Six of these turn the lead screws in every robot hand, which makes 6,000 a year. The gear has to come off again, so that the screw's bearings can be reshimmed.

Datum: the shoulder of the screw's 3 mm journal.

- From there a 2.1 mm square stands out 0.9 mm, then an M2 stub, ending at 2.85 mm. A round nut, 5.5 mm across with a 1.7 mm threaded part, clamps the gear against the shoulder.
- A 3 × 6 mm shim lies against the gear at the shoulder's plane and passes up to 550 N of bearing thrust into it.
- The housing's face lies in that same plane, with an 8.1 mm hole round the shim.
- Mating gear: 24 teeth, module 0.4, shift +0.535, 10.8 mm over its tips, 2.5 mm wide, at 10.0 mm. The screw must lose 15 degrees on it per turn.
- Torque: up to 146 mN m before losses. Greased.

To lose 15 degrees a turn on a 24-tooth gear, this one needs 25 teeth. At module 0.4 its pitch circle is 10.0 mm, and it needs no profile shift because the mate carries it.

- The material is 420 stainless, hardened for the teeth. It is metal injection moulded at 6,000 a year, with the square broached.
- A square of 2.13 mm takes the torque and slides off, which a bonded bore would not.
- A recess, 6 mm across and 1.7 mm deep, swallows the nut's threaded part. The rim outside it is still 1.5 mm thick under the teeth.
- The web that remains is 1.2 mm, longer than the 0.9 mm square. The nut therefore lands on the gear and not on the screw.
- A hub, 5.6 mm across and 0.4 mm high, meets the shoulder and the shim and keeps the teeth 0.4 mm off the housing. Thrust goes from the shim through the web to the nut.

The part in CadQuery (millimetres):

```python
"""Screw gear. z = 0 is the face with the nut's recess; the journal's shoulder meets the hub at z = 2.9."""

import math
import cadquery as cq

FAR = 60  # reach of a cut that goes right through
CENTRES = 10
MODULE = 0.4
SCREW_TEETH = 25
BACKLASH = 0.06
GEAR_W = 2.5
HUB_D = 5.6
HUB_H = 0.4
SQUARE = 2.1
SQUARE_L = 1.2
SQUARE_PLAY = 0.03
GEAR_RECESS_D = 6


def turned(p, angle):
    c, s = math.cos(math.radians(angle)), math.sin(math.radians(angle))
    return (p[0] * c - p[1] * s, p[0] * s + p[1] * c)


def gear_edge(teeth, shift):
    """Both gears have the same tip and root circles."""
    pitch, pressure = MODULE * teeth / 2, math.radians(20)
    base, tip, root = pitch * math.cos(pressure), CENTRES / 2 + MODULE, CENTRES / 2 - 1.25 * MODULE
    thick = math.pi * MODULE / 2 + 2 * shift * MODULE * math.tan(pressure) - BACKLASH / 2
    foot = max(base, root + MODULE / 4)

    def involute(a):
        return math.tan(a) - a

    def half(r):
        return math.degrees(thick / (2 * pitch) + involute(pressure) - involute(math.acos(min(base / r, 1))))

    def at(k, r, side):
        return turned((r, 0), 90 + k * 360 / teeth + side * half(r))

    edge = cq.Workplane("XY").moveTo(*at(0, root, -1))
    for k in range(teeth):
        if k > 0:
            edge = edge.lineTo(*at(k, root, -1))
        edge = (
            edge.lineTo(*at(k, foot, -1))
            .threePointArc(at(k, CENTRES / 2, -1), at(k, tip, -1))
            .lineTo(*at(k, tip, 1))
            .threePointArc(at(k, CENTRES / 2, 1), at(k, foot, 1))
            .lineTo(*at(k, root, 1))
        )
    return edge.close()


def gear_blank(teeth, shift, recess_d, recess):
    hub = cq.Workplane("XY", origin=(0, 0, GEAR_W)).circle(HUB_D / 2).extrude(HUB_H)
    pocket = cq.Workplane("XY").circle(recess_d / 2).extrude(recess)
    return gear_edge(teeth, shift).extrude(GEAR_W).union(hub).cut(pocket)


def screw_gear_blank():
    return gear_blank(SCREW_TEETH, 0, GEAR_RECESS_D, GEAR_W + HUB_H - SQUARE_L)


result = screw_gear_blank().cut(
    cq.Workplane("XY").box(SQUARE + SQUARE_PLAY, SQUARE + SQUARE_PLAY, FAR)
)
```
